Design the innermost rib of a drone's outer wing. It closes the wing's root and is bonded flat against the body's end rib at y 325. There is one per side, 240 a year.

Datum: x aft, z up from the belly. The wing's outer faces, lower and upper, stand at these heights:
- x 320: 4.7 and 27.8
- x 350: 1.0 and 33.5
- x 385: 0 and 35.0
- x 450: 0 and 29.6
- x 500: 1.7 and 22.0
- x 548: 5.7 and 14.7

The nose is at x 299. Skins are 1 mm thick with 0.1 mm of glue. A 14 mm joiner tube passes square through at (383.1, 16.3) and is bonded. Servo and aerial leads must pass behind it, in line with the end rib's slot for them, which is 54 x 14 mm and centred at (440, 14). An elevon swings aft of x 548.

On landing the tube presses on this rib with an estimated 360 N, up or down. It lives inside the wing, in hot sun.

The rib sets the skins' shape at the root and holds the tube. Both are loads in its own plane, so a flat plate serves.

I cut it by laser from 3 mm birch plywood, which glues to skins and tube and stays stiff in a hot wing. The outline lies 1.1 mm inside the outer faces to leave room for skin and glue.

The tube's hole is 14.2 mm, enough play for a glue film. The bearing pressure is 360 ÷ (14 × 3) = 8.6 N/mm².

Three rounded slots, 38, 54 and 38 mm long, save mass. The middle one lets the leads through. All three keep at least 5 mm of wood above and below, and the first ends 13 mm ahead of the tube's hole, so the wood round the tube stays whole.

The rib stops at x 547.8, just short of the elevon.

CAD program (FreeCAD, mm):

```python
"""Root rib, drawn lying flat: the solid's x is aft, its y is the height over the belly, and its thickness runs along z.

In the functions, y is the distance out from the aircraft's middle, and z is the height.

The skins' curves are first worked out in their mould's frame, whose z = 0 is the parting between its upper and lower half.
"""

import math
import FreeCAD as App
import Part
from FreeCAD import Vector

SPAN = 1615
FIN_T = 2
TIP_Y = SPAN / 2 - FIN_T
JOINT_Y = 325  # body and wings are formed apart to suit the router's table
SKIN = 1
BOND = 0.1  # glue line
KEEL = 22.5  # belly below the parting at x = 0
INCIDENCE = 1.25  # belly against the parting
LEADING = [(0, 25), (21, 39), (42, 63), (70, 94), (110, 135), (172, 200), (235, 255), (286, 285), (325, 299), (400, 318)]
TRAILING = [(0, 640), (60, 636), (115, 623), (190, 597), (260, 582), (325, 581), (400, 587)]
CREST = [(0, 70), (70, 64), (150, 46), (235, 29), (325, 21), (400, 19)]
CREST_X = [(0, 335), (150, 350), (325, 385), (400, 400)]
NOSE_RUN = [(0, 24), (10, 30), (21, 42), (42, 53), (90, 55), (150, 56), (235, 82), (325, 105), (400, 110)]
NOSE_RISE = [(0, 17.5), (21, 20), (50, 19), (150, 15), (325, 15), (400, 14)]
BELLY_END = [(0, 574), (115, 566), (200, 530), (275, 499), (325, 462), (400, 420)]
REFLEX = 0.7  # slope at the trailing edge, as a share of the mean slope behind the crest
HINGE_ROOT_X, HINGE_TIP_X = 548, 585
TIP_NOSE = (421, -9)
TIP_CREST = (530, 9)
TIP_HINGE_Z = 6
TIP_SLOPE = -0.1
TIP_NOSE_RUN, TIP_NOSE_R = 14, 4
RIB_POINTS = 26
WING_FACE = SKIN + BOND  # ribs and spars lie this far under the outer face
RIB_T, SPAR_T = 3, 4
SPAR_X = 372
JOINER_D = 14
JOINER_AT = (SPAR_X + SPAR_T + BOND + JOINER_D / 2, 16.3)
SLOT_PLAY = 0.2
WEB = 6  # wood left round a lightening hole
HANDS = (-1, 1)  # left, right


def cache(function):
    """Keep a function's results, by its arguments."""
    known = {}

    def kept(*args):
        if args not in known:
            known[args] = function(*args)
        return known[args]

    return kept


def bisect(values, x):
    """How many of the rising values lie at or below x."""
    return sum(value <= x for value in values)


@cache
def bends_of(line):
    """Second derivatives of the fair curve through a line's points, level at the centre."""
    ys, vs = zip(*line)
    bend = [0.0] * len(ys)
    for _ in range(40):
        bend[0] = 3 * (vs[1] - vs[0]) / ys[1] ** 2 - bend[1] / 2
        for i in range(1, len(ys) - 1):
            a, b = ys[i] - ys[i - 1], ys[i + 1] - ys[i]
            bend[i] = (6 * ((vs[i + 1] - vs[i]) / b - (vs[i] - vs[i - 1]) / a) - a * bend[i - 1] - b * bend[i + 1]) / (2 * (a + b))
    return bend


def fair(line, y):
    y, bend = abs(y), bends_of(tuple(line))
    i = min(bisect([p[0] for p in line], y), len(line) - 1) - 1
    (y0, v0), (y1, v1) = line[i:i + 2]
    t = (y - y0) / (y1 - y0)
    return v0 + t * (v1 - v0) - t * (1 - t) * (y1 - y0) ** 2 / 6 * ((2 - t) * bend[i] + (1 + t) * bend[i + 1])


@cache
def body_row(y):
    return [fair(line, y) for line in (LEADING, TRAILING, CREST, CREST_X, NOSE_RUN, NOSE_RISE, BELLY_END)]


def nose_round(share):
    return math.sqrt(1 - (1 - min(max(share, 0), 1)) ** 3)


def belly(x):
    return x * math.tan(math.radians(INCIDENCE)) - KEEL / math.cos(math.radians(INCIDENCE))


def back_line(x, front, crest, end, slope):
    """The back of a section: a parabola up to the crest, and a reflexed cubic from there to its end."""
    if x < crest[0]:
        return crest[1] - (crest[1] - front[1]) * ((crest[0] - x) / (crest[0] - front[0])) ** 2
    run = end[0] - crest[0]
    t = (x - crest[0]) / run
    return crest[1] + (end[1] - crest[1]) * t * t * (3 - 2 * t) + slope * run * t * t * (t - 1)


def body_z(x, y, side):
    """The body's outer face in the mould's frame; side 1 is the back, -1 the belly."""
    lead, trail, crest, crest_x, run, rise, flat_end = body_row(y)
    nose = nose_round((x - lead) / run)
    if side > 0:
        return nose * back_line(x, (lead, rise), (crest_x, crest), (trail, SKIN), -REFLEX * (crest - SKIN) / (trail - crest_x))
    if x <= flat_end:
        return nose * belly(x)
    t = math.sqrt(0.25 + 2 * (x - flat_end) / (trail - flat_end)) - 0.5
    return belly(x) + t * t * (-SKIN - belly(trail))


def body_point(x, y, side, depth):
    """The point of section y that lies depth under the outer face at x."""
    step, lead = 0.0001, body_row(y)[0]
    if x <= lead + step:
        return lead + depth * math.hypot(1, (body_row(y + step)[0] - lead) / step), 0
    z = body_z(x, y, side)
    along, across = (body_z(x + step, y, side) - z) / step, (body_z(x, y + step, side) - z) / step
    shift = side * depth * math.hypot(1, along, across) / (1 + along * along)
    return x + shift * along, z - shift


def spaced(a, b, count, power=2):
    return [a + (b - a) * (i / count) ** power for i in range(count + 1)]


def tip_z(x, side):
    """The tip section: flat below, with the same depth and slope at the hinge as the root."""
    nose = nose_round((x - TIP_NOSE[0]) / TIP_NOSE_RUN)
    top, low = (body_z(HINGE_ROOT_X, JOINT_Y, s) for s in (1, -1))
    if side > 0:
        z = back_line(x, (TIP_NOSE[0], TIP_NOSE[1] + TIP_NOSE_R), TIP_CREST, (HINGE_TIP_X, TIP_HINGE_Z), TIP_SLOPE)
    else:
        start = TIP_NOSE[1] - TIP_NOSE_R
        z = start + (TIP_HINGE_Z - top + low - start) * ((x - TIP_NOSE[0]) / (HINGE_TIP_X - TIP_NOSE[0])) ** 1.2
    return TIP_NOSE[1] + nose * (z - TIP_NOSE[1])


def tip_point(x, side, depth):
    if x <= TIP_NOSE[0]:
        return x + depth, TIP_NOSE[1]
    z = tip_z(x, side)
    along = (tip_z(x + 0.0001, side) - z) / 0.0001
    shift = side * depth / math.hypot(1, along)
    return x + shift * along, z - shift


@cache
def contour(y, side, depth=0, count=RIB_POINTS):
    """(x, z) along one face of the section at y, from the leading edge aft, in the mould's frame."""
    if abs(y) < JOINT_Y:
        return [body_point(x, y, side, depth) for x in spaced(*body_row(y)[:2], count)]
    return wing_contour(y, side, depth, count)


def wing_contour(y, side, depth=0, count=RIB_POINTS):
    share = (abs(y) - JOINT_Y) / (TIP_Y - JOINT_Y)
    root = [body_point(x, JOINT_Y, side, depth) for x in spaced(body_row(JOINT_Y)[0], HINGE_ROOT_X, count)]
    tip = [tip_point(x, side, depth) for x in spaced(TIP_NOSE[0], HINGE_TIP_X, count)]
    return [(a + (c - a) * share, b + (d - b) * share) for (a, b), (c, d) in zip(root, tip)]


def to_aircraft(x, z):
    c, s = math.cos(math.radians(INCIDENCE)), math.sin(math.radians(INCIDENCE))
    return x * c + z * s, KEEL + z * c - x * s


def between(line, x):
    """The value at x on a line of points that rise in x."""
    i = min(max(bisect([p[0] for p in line], x), 1), len(line) - 1)
    (x0, z0), (x1, z1) = line[i - 1:i + 1]
    return z0 + (z1 - z0) * (x - x0) / (x1 - x0)


def level(x, y, side, depth=0):
    """Height in the aircraft's frame of the back (1) or belly (-1), depth under the outer face."""
    return between([to_aircraft(*p) for p in contour(abs(y), side, depth, 160)], x)


def disc(at, diameter):
    return Part.Face(Part.Wire([Part.makeCircle(diameter / 2, Vector(*at, 0))]))


def inside(places, depth=WING_FACE):
    """The lowest and highest point that a plate can have at all of these (x, y)."""
    return max(level(x, y, -1, WING_FACE) for x, y in places), min(level(x, y, 1, depth) for x, y in places)


def nose_of(y):
    return to_aircraft(*contour(y, 1, WING_FACE, 160)[0])[0] + 1


def web(*edges):
    """A plate's outline from runs of points, each a fair curve, joined by straight steps."""
    runs = [[Vector(*p, 0) for p in run] for run in edges]
    outline = []
    for a, b in zip(runs, runs[1:] + runs[:1]):
        curve = Part.BSplineCurve()
        curve.interpolate(a)
        outline += [curve.toShape(), Part.makeLine(a[-1], b[0])]
    return Part.Face(Part.Wire(outline))


def rib_outline(y, thick, end, start=0):
    xs = spaced(max(nose_of(y), nose_of(y + thick), start), end, 24)
    room = [inside([(x, y), (x, y + thick)]) for x in xs]
    return web([(x, z[0]) for x, z in zip(xs, room)], [(x, z[1]) for x, z in zip(xs, room)][::-1])


def lightening(at, length, places, floor=0):
    """A slot at mid height that leaves a web above and below."""
    low, high = inside(places)
    low = max(low, floor)
    height = min(round(high - low - 2 * WEB), length - 2)
    mid, r = round(low + high) / 2, height / 2
    left, right = at - length / 2 + r, at + length / 2 - r
    return Part.Face(Part.Wire([
        Part.makeLine(Vector(left, mid - r, 0), Vector(right, mid - r, 0)),
        Part.Arc(Vector(right, mid - r, 0), Vector(right + r, mid, 0), Vector(right, mid + r, 0)).toShape(),
        Part.makeLine(Vector(right, mid + r, 0), Vector(left, mid + r, 0)),
        Part.Arc(Vector(left, mid + r, 0), Vector(left - r, mid, 0), Vector(left, mid - r, 0)).toShape(),
    ]))


def rib_windows(y, windows, floor=0):
    return [lightening(x, length, [(x + way * length * 0.35, y) for way in HANDS], floor) for x, length in windows]


y = JOINT_Y
end = HINGE_ROOT_X - SLOT_PLAY

thickness = Vector(0, 0, RIB_T)
rib = rib_outline(y, RIB_T, end).extrude(thickness)
holes = [*rib_windows(JOINT_Y, [(344, 38), (440, 54), (496, 38)]), disc(JOINER_AT, JOINER_D + SLOT_PLAY)]
rib = rib.cut([hole.extrude(thickness) for hole in holes])

result = rib
Part.show(result)
```
